This block carries the wheel leg of a model airplane's retract and swings it 90 degrees. Sizes are from the pivot axis, with the leg up.
- Pivot: 5 mm steel dowel, across a window 15 mm wide.
- Leg: a 4.98 mm pin, 6 mm above the pivot, its inner end 0.6 mm past it. It has a flat on top 4 mm from that end, and two at the sides at 13.1 mm, all 0.5 mm deep.
- Drive: a nut travels 15 mm either way, 12 mm below the pivot, on a 4 mm screw. Its cross pin is 6 mm, with flats 4.5 mm apart top and bottom and R1 corners; its middle is 7 mm across and 6.8 mm wide. It pushes with up to 300 N.
- At both ends the nut, supported from below by the case, must hold the leg without loading the screw.
- Stops: a ledge 1 mm below the pivot, 15 to 17 mm toward the wheel; a wall 13 mm beyond the pivot, from 6.5 mm above it upward; lower down the wall is set back 1.5 mm, clear of the swing.
- Keep within 19.8 mm of the pivot below it.
- Landing: 78 N across the leg, 200 mm out.
- Outdoors; 20,000 a year.

A landing puts 15.6 N m on the pivot, and the nut must take it about 15.7 mm away: 990 N, or about 500 N on each side. I shape the block as a fork with two cheeks. Its 6.4 mm slot swings the leg, then opens into flats parallel to the screw, which lie on the nut with 0.03 mm of play. Each flat has a land 2.9 mm wide without draft. About 1.7 mm of its length touches, which gives 100 MPa, and zinc stands that.

Die casting in zinc gives slot and flats without machining. Two slides form the gap between the cheeks and the face round the leg's bore. Side pockets take out weight but leave a 1.7 mm wall round the bore. Only over the pivot hole is it thinner, 1 mm, and there the dowel backs it. Pivot and leg holes are drilled and reamed, and three M3 holes are tapped over the pin's flats. The leg's bore is 19 mm deep, and its floor keeps the pin off the drive. Nickel plating is for the damp.

The part in FreeCAD (millimetres):

```python
"""Trunnion."""

import math
import FreeCAD as App
import Part
from FreeCAD import Vector

DRAFT = 1
BLOCK_U, BLOCK_W, BLOCK_DEPTH = (-16.4, 5.3), (-1, 13), 7.2
BORE_W, BORE_D, BORE_LENGTH = 6, 5, 19  # takes the standard 5 mm leg pin
BOSS_D, BOSS_LENGTH, BOSS_FILLET = 11, 2, 0.9
BOSS_U = BLOCK_U[0] - BOSS_LENGTH
TOP_SCREW_U, SIDE_SCREW_U = BOSS_U + 15, -12.5
SET_D = 3
SET_SINK = 3.6
PIVOT_D = 5
PIVOT_PLAY = 0.03
HUB_R, HUB_DEPTH, HUB_W = 4.2, 7.35, -4.8
RIM, WEB_DEPTH, BARREL_R, SIDE_BOSS_R = 1.5, 2.6, 4.2, 2.8  # side pockets
GAP_DEPTH, WITNESS_STEP, GAP_SETBACK = 3.6, 0.1, 0.3  # half the gap between the cheeks; its slide marks the top
LEVER = 12  # pivot to screw
LOCK_U, SLOT_ROOT, ENTRY_R = 17.2, 11.8, 1.5  # a prong's tip; centre of the slot's bottom; slot to flat
FORK_PLAY, FLAT_PLAY = 0.4, 0.03  # of the nut in the slot, and under the locking flats
LAND_DEPTH = 6.7  # the slot's land ends here, 2.9 wide
PRONG_BACK = [(LOCK_U, -6.5), (15.5, -3.5), (10.4, 1.6)]
HEEL_U = -6.5
NUT_PIN_D = 6
NUT_FLATS = 4.5
CHAMFER = 0.3

SIDE = App.Placement(Vector(0, 0, 0), App.Rotation(Vector(1, 0, 0), 90))  # (x, z), depth towards -y
FRONT = App.Placement(Vector(0, 0, 0), App.Rotation(Vector(1, 1, 1), 120))  # (y, z), depth towards +x


def tan(degrees):
    return math.tan(math.radians(degrees))


def span(x0, x1, z0, z1, r):
    """Corners of a rectangle between limits, rounded by r."""
    return [(x0, z0, r), (x1, z0, r), (x1, z1, r), (x0, z1, r)]


def outline(corners, depth=0.0, inset=0.0):
    """A closed wire through corners (x, y) or (x, y, radius), moved inward by inset."""
    points = [Vector(c[0], c[1], depth) for c in corners]
    radii = [c[2] if len(c) == 3 else 0 for c in corners]
    if sum(p.x * q.y - q.x * p.y for p, q in zip(points, points[1:] + points[:1])) < 0:
        points.reverse()
        radii.reverse()
    stops = []
    for i, r in enumerate(radii):
        before = (points[i] - points[i - 1]).normalize()
        after = (points[(i + 1) % len(points)] - points[i]).normalize()
        turn = before.x * after.y - before.y * after.x
        inward = (after - before) * (1 / turn)
        corner = points[i] + inward * inset
        if r:
            r += -inset if turn > 0 else inset
            length = r * abs(turn) / (1 + before.dot(after))
            centre = corner + inward * math.copysign(r, turn)
            middle = centre + (corner - centre).normalize() * r
            stops.append((corner - before * length, middle, corner + after * length))
        else:
            stops.append((corner,))
    edges = []
    for i, stop in enumerate(stops):
        edges.append(Part.LineSegment(stops[i - 1][-1], stop[0]).toShape())
        if len(stop) == 3:
            edges.append(Part.Arc(*stop).toShape())
    return Part.Wire(edges)


def extruded(corners, start, end, plane=SIDE):
    """A straight prism from one depth to another."""
    solid = Part.Face(outline(corners, start)).extrude(Vector(0, 0, end - start))
    return solid.transformed(plane.toMatrix())


def drafted(corners, start, end, angle):
    """A side-view outline drawn from one depth to another, narrowing by the draft angle as it goes."""
    inset = abs(end - start) * tan(angle)
    solid = Part.makeLoft([outline(corners, start), outline(corners, end, inset)], True, True)
    return solid.transformed(SIDE.toMatrix())


def both_prongs(corners):
    """Corners of one prong, then those of the other: they mirror each other about the slot, which lies at 45 degrees."""
    return corners + [(-w, -u, *radius) for u, w, *radius in corners[::-1]]


def fork_outline():
    """Side view of block and fork, before the slot is cut."""
    back = [*[(u, w, 2) for u, w in PRONG_BACK[::-1]], (LOCK_U, -LEVER)]
    return [(BLOCK_U[0] - 1, BLOCK_W[0]), (BLOCK_U[0] - 1, BLOCK_W[1]), (BLOCK_U[1], BLOCK_W[1], 0.4),
            *both_prongs(back), (HEEL_U, BLOCK_W[0], 1)]


def fork_slot():
    """The slot and the two locking flats. The nut bears on a short land without draft; outside it they open."""
    r = (NUT_PIN_D + FORK_PLAY) / 2
    flat_w, across, root = NUT_FLATS / 2 + FLAT_PLAY - LEVER, r / math.sqrt(2), (SLOT_ROOT - r) / math.sqrt(2)
    return both_prongs([
        (LOCK_U + 1, -LEVER - 1), (LOCK_U + 1, flat_w + 1 + CHAMFER), (LOCK_U - CHAMFER, flat_w, 0.3),
        (2 * across - flat_w, flat_w, ENTRY_R), (root + across, across - root, r - 0.05)])


def cheek_gap(reach=30):
    """The room between the cheeks, for the nut and the screw; it widens downward for its slide."""
    top = BLOCK_W[1] + 1
    gap = extruded([(BLOCK_U[1] - GAP_SETBACK, top), (HUB_R + 0.3, HUB_W, 3), (HEEL_U - 1.5, HUB_W),
                    (HEEL_U - 2, -reach), (reach, -reach), (reach - 1, top)], -BLOCK_DEPTH, BLOCK_DEPTH)
    narrow, wide = GAP_DEPTH - 0.2, GAP_DEPTH - 0.2 + (top + reach) * tan(DRAFT)
    gap = gap.common(extruded([(-narrow, top), (narrow, top), (wide, -reach), (-wide, -reach)],
                              -reach - 1, reach + 1, FRONT))
    # Edges round the cheeks, except at the bottom
    edges = [e for e in gap.Edges if abs(e.CenterOfMass.y) > 1 and e.CenterOfMass.z > 1 - reach]
    return gap.makeFillet(0.4, edges)


def side_pocket():
    """Side pocket round the bore's barrel, the hub and the set screw's boss."""
    pocket = drafted(span(BLOCK_U[0] + RIM, BLOCK_U[1] - RIM - 0.3, BLOCK_W[0] + RIM, BLOCK_W[1] - RIM, 1),
                     BLOCK_DEPTH + 0.1, WEB_DEPTH, 2.5 * DRAFT)
    pocket = pocket.cut(Part.makeCylinder(BARREL_R, 60, Vector(BOSS_U - 30, 0, BORE_W), Vector(1, 0, 0)))
    hub = span(-HUB_R, 2 * HUB_R, -2 * HUB_R, HUB_R - 0.1, HUB_R - 0.2)
    boss = span(BLOCK_U[0] - 4, SIDE_SCREW_U + SIDE_BOSS_R, BORE_W - SIDE_BOSS_R, BORE_W + SIDE_BOSS_R, SIDE_BOSS_R - 0.1)
    for island in (hub, boss):
        pocket = pocket.cut(drafted(island, BLOCK_DEPTH + 1, 0, -2 * DRAFT))
    floors = [f for f in pocket.Faces if f.CenterOfMass.y > -WEB_DEPTH - 0.1]
    barrel = [f for f in pocket.Faces if isinstance(f.Surface, Part.Cylinder)]
    return pocket.makeFillet(0.35, Part.makeCompound(floors + barrel).Edges)


def trunnion_casting():
    """The trunnion as die cast, without its holes."""
    casting = drafted(fork_outline(), 0, BLOCK_DEPTH, DRAFT)
    # The bore's slide forms the front face
    casting = casting.cut(Part.makeBox(10, 40, 60, Vector(BLOCK_U[0] - 10, -20, -20)))
    casting = casting.cut(extruded(fork_slot(), -1, BLOCK_DEPTH + 1))
    casting = casting.cut(drafted(fork_slot(), LAND_DEPTH, BLOCK_DEPTH + 0.1, -10 * DRAFT))
    # Witness line along the top face
    top = BLOCK_W[1] - GAP_DEPTH * tan(DRAFT)
    casting = casting.cut(extruded(
        [(0.3 - GAP_DEPTH, top + WITNESS_STEP), (-GAP_DEPTH - 0.3, top - WITNESS_STEP),
         (-GAP_DEPTH - 5.3, top - WITNESS_STEP - 5 * tan(DRAFT)), (-GAP_DEPTH - 5.3, top + 1)],
        BOSS_U, -BOSS_U, FRONT))
    casting = casting.cut(side_pocket())
    # Thrust ring round the pivot
    casting = casting.fuse(Part.makeCone(HUB_R - 0.2, HUB_R - 0.3, HUB_DEPTH - BLOCK_DEPTH + 1,
                                         Vector(0, 1 - BLOCK_DEPTH, 0), Vector(0, -1, 0)))
    casting = casting.fuse(casting.mirror(Vector(0, 0, 0), Vector(0, 1, 0)))
    casting = casting.cut(cheek_gap()).removeSplitter()
    # Boss round the bore
    foot = Vector(BLOCK_U[0], 0, BORE_W)
    casting = casting.fuse(Part.makeCone(BOSS_D / 2 + BOSS_LENGTH * tan(2 * DRAFT), BOSS_D / 2, BOSS_LENGTH,
                                         foot, Vector(-1, 0, 0)))
    casting = casting.makeFillet(BOSS_FILLET, [e for e in casting.Edges if abs(e.CenterOfMass.x - foot.x) < 0.001
                                               and e.CenterOfMass.distanceToPoint(foot) < BOSS_D / 2])
    return casting.makeFillet(CHAMFER, [e for e in casting.Edges if e.CenterOfMass.x < BOSS_U + 0.001])


def countersunk_hole(at, along, radius, sink_radius, depth):
    """A hole with a 90 degree countersink, which runs on 1 mm outside the surface."""
    hole = Part.makeCylinder(radius, depth + 1, at - along, along)
    return hole.fuse(Part.makeCone(sink_radius + 1, 0, sink_radius + 1, at - along, along))


SET_SCREW_HOLES = [(Vector(TOP_SCREW_U, 0, BLOCK_W[1]), Vector(0, 0, -1)),
                   (Vector(SIDE_SCREW_U, -BLOCK_DEPTH, BORE_W), Vector(0, 1, 0)),
                   (Vector(SIDE_SCREW_U, BLOCK_DEPTH, BORE_W), Vector(0, -1, 0))]

trunnion = trunnion_casting()
r = BORE_D / 2
# The bore; its floor keeps the leg pin off the drive
profile = [(0, 0), (r + CHAMFER, 0), (r, CHAMFER), (r, BORE_LENGTH), (r - 0.1, BORE_LENGTH),
           (r - 0.1, BORE_LENGTH + 0.5), (0, BORE_LENGTH + 0.5 + (r - 0.1) * tan(31)), (0, 0)]
bore = Part.Face(Part.makePolygon([Vector(BOSS_U + u, 0, BORE_W + radius) for radius, u in profile]))
trunnion = trunnion.cut(bore.revolve(Vector(BOSS_U, 0, BORE_W), Vector(1, 0, 0), 360))
for at, along in SET_SCREW_HOLES:
    trunnion = trunnion.cut(countersunk_hole(at, along, SET_D / 2, SET_SINK / 2, BLOCK_W[1] - BORE_W))
trunnion = trunnion.cut(countersunk_hole(Vector(0, -HUB_DEPTH, 0), Vector(0, 1, 0), (PIVOT_D + PIVOT_PLAY) / 2,
                                         PIVOT_D / 2 + CHAMFER, 2 * HUB_DEPTH + 1))

result = trunnion
Part.show(result)
```
